The tool drive of a robot's wrist turns two corners, each with a pair of equal bevel gears at 90°. All four gears are to be the same.

Measured from the crossing point of the axes:
- shaft: ground hexagon, 27.5 across flats, ending at 40, with a ⌀44 × 5 washer and an M12 screw on its end;
- bearing: bore 50, width 16, from 68 to 84;
- another, larger gear on the same axis has its front face at 66, so the toothed part must end before that; the larger gear's teeth reach forward to 60.5, but only outside a radius of 64;
- torque 212 N m rated and 530 N m at starting peaks, in both directions, at up to 750 rpm.

The gears run in grease and must come off the shaft for setting. The yearly need is 160.

Space near the crossing point is short, so the teeth are coarse for the gear's size: 16 of module 6, on a pitch diameter of 96. The toothed part lies between 33.4 and 58, as the teeth reach forward of the front face at 40, and clears the larger gear's face at 66. With a radius of 52.2 at most, it also stays inside that gear's teeth.

Tooth force at the peak is 530 / 0.0423 = 12.5 kN. On a face 16 mm wide that bends the teeth to about 450 MPa, and to about 180 at rated torque. This is why the steel is 16MnCr5, case-hardened and ground; gear life remains to be tested.

The blank is turned and its teeth are ball-milled. A broached hexagon of 27.55 gives 0.05 mm of play on the shaft, so only the bearing has to be drawn when the gear comes off. A ⌀58 shoulder at 68 meets the bearing, whose ring is pressed on the ⌀50 journal behind it. The front face is flush with the shaft's end, where the washer holds it.

The model, in build123d:

```python
"""Small mitre gear."""

import math
from typing import NamedTuple
from build123d import *

TOP = Location()
RIGHT = Location(Plane.XZ)
CUT = Mode.SUBTRACT
LEAD_IN = 1
PRESS = 0.01


def up(z):
    return Pos(0, 0, z)


def spin(angle):
    return Rot(0, 0, angle)


def polar(radius, angle):
    return radius * math.cos(math.radians(angle)), radius * math.sin(math.radians(angle))


def ring(radius, count, start=0, gap=(0, 0)):
    """Evenly spaced points on a circle, without those whose angle lies in the gap."""
    angles = [start + 360 * k / count for k in range(count)]
    return [polar(radius, a) for a in angles if not 0 < (a - gap[0]) % 360 < gap[1] - gap[0]]


BACKLASH = 0.3
HEX = 27.5


class Mitre(NamedTuple):
    module: float
    teeth: int
    width: float
    front: float  # faces, from the apex
    back: float


SMALL_MITRE = Mitre(6, 16, 16, 40, 58)
SMALL_HUB_SEAT, SMALL_HUB_END = 68, 84


def outline(points, bevel=False):
    """A closed wire through the points; a third number rounds that corner, or bevels it."""
    corners, edges = [], []
    for before, here, after in zip(points[-1:] + points[:-1], points, points[1:] + points[:1]):
        p = Vector(*here[:2])
        if len(here) == 2:
            corners.append([p])
            continue
        a, b = Vector(*before[:2]) - p, Vector(*after[:2]) - p
        half = math.radians(a.get_angle(b)) / 2
        run = min(here[2] / math.tan(half), *(v.length * (0.99 if len(q) == 2 else 0.495) for v, q in ((a, before), (b, after))))
        a, b, radius = a.normalized(), b.normalized(), run * math.tan(half)
        corners.append([p + a * run, p + (a + b).normalized() * (radius / math.sin(half) - radius), p + b * run])
    for corner, following in zip(corners, corners[1:] + corners[:1]):
        edges += [Edge.make_line(corner[0], corner[2]) if bevel else Edge.make_three_point_arc(*corner)] if len(corner) == 3 else []
        edges.append(Edge.make_line(corner[-1], following[0]))
    return Wire(edges)


def sketch(shape):
    """A face from a radius, or from the corners of an outline."""
    return Face(outline(shape) if isinstance(shape, list) else Wire.make_circle(shape))


def slab(shape, at, z0, z1, mode=Mode.ADD, edge=0):
    """Extrudes a sketch along the frame's z; edge rounds the rims of its two ends."""
    if edge:
        with BuildPart(mode=Mode.PRIVATE) as piece:
            extrude(up(z0) * sketch(shape), z1 - z0, dir=(0, 0, 1))
            fillet(piece.edges().filter_by(Plane.XY), edge)
        add(at * piece.part, mode=mode)
    else:
        extrude(at * up(z0) * sketch(shape), z1 - z0, dir=at.z_axis.direction, mode=mode)


def turn(profile, at=TOP, mode=Mode.ADD):
    """Revolves a profile (radius, z) about the frame's z."""
    revolve(at * RIGHT * sketch(profile), at.z_axis, mode=mode)


def hexagon(flats):
    return ring(flats / math.sqrt(3), 6)


def eased(profile, *corners, by=LEAD_IN):
    """The profile with a lead-in chamfer at the corners of those numbers."""
    out = []
    for k, p in enumerate(profile):
        sides = [(Vector(*q) - Vector(*p)).normalized() * by for q in (profile[k - 1], profile[(k + 1) % len(profile)])]
        out += [(p[0] + v.X, p[1] + v.Y) for v in sides] if k in corners else [p]
    return out


def mitre_point(gear, height, side=0.0, scale=1.0):
    """A point of the tooth form on the back cone, height above the pitch line; scale draws it toward the apex."""
    pitch, lean = gear.module * gear.teeth / 2, math.sqrt(0.5)
    return Vector(pitch + height * lean, side, pitch - height * lean) * scale


def mitre_toe(gear):
    return 1 - gear.width / (gear.module * gear.teeth * math.sqrt(0.5))


def mitre_gap(gear):
    """Half of a gap on the back cone: (side, height) of the root's middle, the root's end, and two more points of the flank."""
    m, pressure = gear.module, math.radians(20)
    pitch = m * gear.teeth * math.sqrt(0.5)

    def flank(height):
        r = pitch + height
        a = math.acos(min(pitch * math.cos(pressure) / r, 1))
        turn_ = (math.pi * m + 2 * BACKLASH) / 4 / pitch - math.tan(pressure) + pressure + math.tan(a) - a
        return r * math.sin(turn_), r * math.cos(turn_) - pitch

    low = flank(-0.8 * m)
    return [(0, -1.3 * m), low, flank(0.1 * m), flank(1.1 * m)]


def mitre_blank(gear):
    """The toothed rim's outline (radius, z), from the front face round to the back face."""
    toe, m = mitre_toe(gear), gear.module
    tip_in, tip_out = mitre_point(gear, m, scale=toe), mitre_point(gear, m)
    return [(tip_in.X - (gear.front - tip_in.Z), gear.front), (tip_in.X, tip_in.Z), (tip_out.X, tip_out.Z), (tip_out.X - (gear.back - tip_out.Z), gear.back)]


def cut_mitre_teeth(gear):
    root, low, middle, top = mitre_gap(gear)

    def section(scale):
        def at(point, s):
            return mitre_point(gear, point[1], s * point[0], scale)
        return Wire([Edge.make_three_point_arc(at(top, -1), at(middle, -1), at(low, -1)), Edge.make_three_point_arc(at(low, -1), at(root, 1), at(low, 1)),
                     Edge.make_three_point_arc(at(low, 1), at(middle, 1), at(top, 1)), Edge.make_line(at(top, 1), at(top, -1))])

    gap = Solid.make_loft([section(mitre_toe(gear) - 0.08), section(1.04)], True)
    add([spin((k + 0.5) * 360 / gear.teeth) * gap for k in range(gear.teeth)], mode=CUT)


SMALL_MITRE_BLANK = eased([(HEX / 2, SMALL_MITRE.front), *mitre_blank(SMALL_MITRE), (29, SMALL_MITRE.back), (29, SMALL_HUB_SEAT), (25 + PRESS, SMALL_HUB_SEAT), (25 + PRESS, SMALL_HUB_END), (HEX / 2, SMALL_HUB_END)], 8)
HEX_BORE = HEX + 0.05

with BuildPart() as part:
    turn(SMALL_MITRE_BLANK)
    cut_mitre_teeth(SMALL_MITRE)
    slab(hexagon(HEX_BORE), TOP, 0, 200, CUT)

result = part.part
```
